The left side panel of a parcel cabinet has a step cut out of its lower front corner, and this part covers and protects the level edge of that step, 121 mm long from the cabinet's front corner back to the inner corner of the step. The panel is 1.5 mm thick, stops 2 mm above the step's finished edge, which is this part's underside, and lies on a 25.4 mm square aluminium rail whose middle is 14.2 mm above that finished edge; at the front corner the part meets two similar edge covers at right angles, and at the inner corner one that runs down. It sees rain and knocks from parcels and feet, must leave no sharp edge or open joint, and 50 are needed a year.

An edge with a face on each side calls for angle. Stock 25.4 mm angle with a 1.5 mm wall covers the panel's cut edge and reaches far enough up to be fixed through the panel into the rail.

The two ends differ. At the front corner both legs are mitred back at 45°, so that three covers close there. At the inner corner the upright leg is mitred the other way and runs on past the corner, up to 25.4 mm at its top, to meet the cover that goes down. The same cut runs straight across the level leg and bevels its end at 45° through the wall.

Two 4.1 mm holes for blind rivets lie 14.2 mm up, on the rail's middle, 36 and 112.5 mm behind the front corner. The rail can be drilled through them, so the holes always line up.

6063-T6 stands rain bare and needs no paint. A mitre saw and a drill make the piece, and a file takes the burrs off its sawn ends and holes.

CAD program (build123d, mm):

```python
"""Left step trim, drawn from the step's inner corner: z runs forward to the cabinet's front corner, x up and y into the cabinet."""

import math
from build123d import *

Y = Vector(0, 1, 0)
Z = Vector(0, 0, 1)
MIN = (Align.CENTER, Align.CENTER, Align.MIN)


def tan(degrees):
    return math.tan(math.radians(degrees))


PLATE_316 = 4.76
PLATE_516 = 7.94
RIVET_HOLE = 4.1
OUTRIGGER_TOP = 125
CAB_HALF, CAB_FRONT, CAB_BACK, CAB_TOP, STEP_Z, NOTCH_Y = 345, 22, 550, 1050, 345, 143
TRIM, TRIM_WALL = 25.4, 1.5
BAR = 25.4
STEP_Y = 220
SILL_TOP = OUTRIGGER_TOP + PLATE_316
CAB_LOW = SILL_TOP + PLATE_516
SK_STEP = STEP_Z + TRIM_WALL
SK_FRONT = CAB_FRONT + TRIM_WALL
STEP_RAIL_AT = ((SK_FRONT + BAR + STEP_Y) / 2, SK_STEP + BAR / 2)
STEP_RIVETS = ((58, STEP_RAIL_AT[1]), STEP_RAIL_AT)


def drill(point, along, d, depth):
    """A round hole in the piece that is being built."""
    with Locations(Plane(point, z_dir=along)):
        Cylinder(d / 2, depth, align=MIN, mode=Mode.SUBTRACT)


def angle_section(leg, wall):
    with BuildSketch() as section:
        Rectangle(leg, wall, align=Align.MIN)
        Rectangle(wall, leg, align=Align.MIN)
    return section.sketch


def mitred(section, length, start, end):
    """A section from z = 0 to length; each end is sawn at two angles, toward x and toward y."""
    with BuildPart() as bar:
        extrude(Pos(0, 0, -40) * section, amount=length + 80, dir=Z)
        split(bisect_by=Plane((0, 0, 0), z_dir=(-tan(start[0]), -tan(start[1]), 1)))
        split(bisect_by=Plane((0, 0, length), z_dir=(tan(end[0]), tan(end[1]), -1)))
    return bar.part


CORNER = ((45, 45), (-45, -45))
TRIMS = {  # length, and the mitres at its start and end
    "cross": (2 * CAB_HALF, *CORNER),
    "top": (CAB_BACK - CAB_FRONT, *CORNER),
    "front": (CAB_TOP - STEP_Z, *CORNER),
    "rear": (CAB_TOP - CAB_LOW, *CORNER),
    "step": (NOTCH_Y - CAB_FRONT, (45, 45), (45, 0)),
    "notch": (STEP_Z - CAB_LOW, (-45, 0), (-45, 0)),
    "foot": (CAB_BACK - NOTCH_Y, (45, 0), (-45, -45)),
}


def trim(kind, rivets=()):
    """Aluminium angle with its corner on z; rivets are places across and along its x leg."""
    with BuildPart() as angle:
        add(mitred(angle_section(TRIM, TRIM_WALL), *TRIMS[kind]))
        for across, along in rivets:
            drill((across, 0, along), Y, RIVET_HOLE, TRIM_WALL)
    return angle.part


def make_right_step_trim():
    return trim("step", [(z - STEP_Z, y - CAB_FRONT) for y, z in STEP_RIVETS])


right = make_right_step_trim()
kind = "step"

with BuildPart() as left:
    add(right)
    mirror(about=Plane.XY.offset(TRIMS[kind][0] / 2), mode=Mode.REPLACE)

result = left.part
```
